Two detachable wings of a 54 kg drone need a common carry-through member, on which the body hangs as well.

Each wing rises 2.75° from level, and its root face is 168.5 mm from the centreline. Measured along the wing from that face, round bores of 40.4 mm take the member from 9 to 34 mm and from 400 to 425 mm. The body's two saddles hold it 34 mm inboard of the root faces. A plug with a shank 32.7 mm across and 25 mm long is bonded into each end of the member, and a screw in the wing enters the plug's groove and keeps the wing on. In a 6 g turn each wing lifts with 1,590 N, acting 830 mm out. The wings are slid on and off by hand in the field, in any weather. Weight counts, but a wing must not come off. We need 300 a year.

Bending peaks at the saddles and stays constant between them: 1,590 x (0.830 + 0.034) = 1,374 N m. A round tube suits the bores, and 40 mm leaves 0.4 mm of play for sliding. With a 3.5 mm wall its section modulus is 3,372 mm³, so the stress is 407 MPa.

That is past the yield of 6061. I use quenched and tempered 42CrMo4, with about twice the strength needed, and zinc plate it against the weather. Plating leaves hydrogen that can crack steel this strong, so the tube is baked at 200 °C for 12 hours, starting within 4 hours of plating. It weighs 3.7 kg.

One piece avoids a joint where the moment is highest. The 5.5° between the wings is a single bend of 400 mm radius on the centreline. That takes only 38 mm of length, so the tube is straight again long before it reaches saddles and bores. Its ends stay plain: their 33 mm bore takes the plugs that keep the wings on, with 0.3 mm for the adhesive.

CAD program (build123d, mm):

```python
"""Wing joiner, drawn in place in the aircraft: x runs forward from the propeller bolts, y to port from the centreline, z up from the seam along the body's sides."""

import math
from build123d import *

WING_Y = 168.5
WING_Z = 8
DIHEDRAL = 2.75
SPAR_X = 1310
JOINER_D, JOINER_WALL, JOINER_Z, JOINER_S, JOINER_BEND = 40, 3.5, 12.5, 425, 400


def tan(degrees):
    return math.tan(math.radians(degrees))


def axis_of(place, direction=(0, 0, 1)):
    return (place * Pos(direction)).position - place.position


WING = Pos(0, WING_Y, WING_Z) * Rot(DIHEDRAL, 0, 0)
JOINER_AXIS = WING * Pos(SPAR_X, 0, JOINER_Z)
JOINER_APEX = JOINER_AXIS.position.Z - JOINER_AXIS.position.Y * tan(DIHEDRAL)

end = (JOINER_AXIS * Pos(0, JOINER_S, 0)).position
with BuildPart() as joiner:
    with BuildLine() as path:
        FilletPolyline(end, (SPAR_X, 0, JOINER_APEX), (end.X, -end.Y, end.Z), radius=JOINER_BEND)
    with BuildSketch(Plane(end, (1, 0, 0), axis_of(WING, (0, -1, 0)))):
        Circle(JOINER_D / 2)
        Circle(JOINER_D / 2 - JOINER_WALL, mode=Mode.SUBTRACT)
    sweep(path=path.line)

result = joiner.part
```
